Design the rotating disc of a servo motor's holding brake: it carries a friction lining on each side (85 mm outside, 70 mm inside, 1.5 mm thick, glued on) and passes 20.7 N m to a hub on the shaft. The hub is a hexagon, 40 mm across flats and 12 mm long, its corners turned to 45.5 mm; the disc must slide along it by a few tenths of a millimetre. With the disc's rear lining seat as datum, the hexagon reaches from 0.7 mm behind to 11.3 mm ahead; a fixed plate stands from 3.5 to 8 mm ahead and has a 57 mm opening. The brake is closed before it is pushed on to the hub from behind, so the disc enters unseen. It turns at up to 5,000 rpm, and its inertia counts; 3,000 are made a year.

Torque, sliding and low inertia pull apart, so the disc has a thin web and a thicker middle. The web is 2 mm, enough to carry the linings. The boss is 54 mm across and 8 mm long, and passes the plate's opening with 1.5 mm to spare all round.

The hexagon is 40.1 mm across flats: 0.1 mm of play lets it slide. Near the hub's corners, where torque is carried, about 7 mm of length bears. Averaged over the loaded half of each flat, the pressure is 20.7 N m / (6 × 6 mm × ½ × (10.8 mm)²) = 10 MPa. The bare web would have less than a third of that length.

The mouth of the boss opens to 47 mm, wider than the hub's 45.5 mm, and leads the disc on; then the brake is turned until the flats meet.

It is turned from S355 hollow bar and faced, and the hexagon is broached in one pass. Phosphate gives the lining glue its grip.

The model, in FreeCAD:

```python
"""Brake disc. A web for the linings, on a boss that slides on the hub's flats."""

import math
import FreeCAD as App
import Part
from FreeCAD import Vector

LEAD_IN = 0.5
DISC_T = 2
DISC_D = 85
DISC_BOSS_D, DISC_BOSS_L, DISC_MOUTH = 54, 8, 47
HUB_FLATS = 40
HUB_PLAY = 0.1


def half_section(*points):
    """A face of (radius, z) points to revolve about z."""
    corners = [Vector(r, 0, z) for r, z in points]
    return Part.Face(Part.makePolygon(corners + corners[:1]))


DISC_FLATS = HUB_FLATS + HUB_PLAY
DISC_OUTLINE = [(DISC_BOSS_D / 2 - LEAD_IN, DISC_BOSS_L), (DISC_BOSS_D / 2, DISC_BOSS_L - LEAD_IN), (DISC_BOSS_D / 2, DISC_T), (DISC_D / 2, DISC_T), (DISC_D / 2, 0)]
DISC_FUNNEL = [(DISC_MOUTH / 2, DISC_BOSS_L), (HUB_FLATS / 2 - 0.1, DISC_BOSS_L - (DISC_MOUTH - HUB_FLATS) / 2 - 0.1)]  # leads it on to the hub

disc = half_section(*DISC_FUNNEL[::-1], *DISC_OUTLINE, (DISC_FUNNEL[1][0], 0)).revolve(Vector(0, 0, 0), Vector(0, 0, 1), 360)

corner_radius = DISC_FLATS / 2 / math.cos(math.pi / 6)
corners = [Vector(corner_radius * math.cos(k * math.pi / 3), corner_radius * math.sin(k * math.pi / 3), 0) for k in range(6)]
hexagon = Part.Face(Part.makePolygon(corners + corners[:1]))
disc = disc.cut(hexagon.extrude(Vector(0, 0, DISC_BOSS_L)))

result = disc
Part.show(result)
```
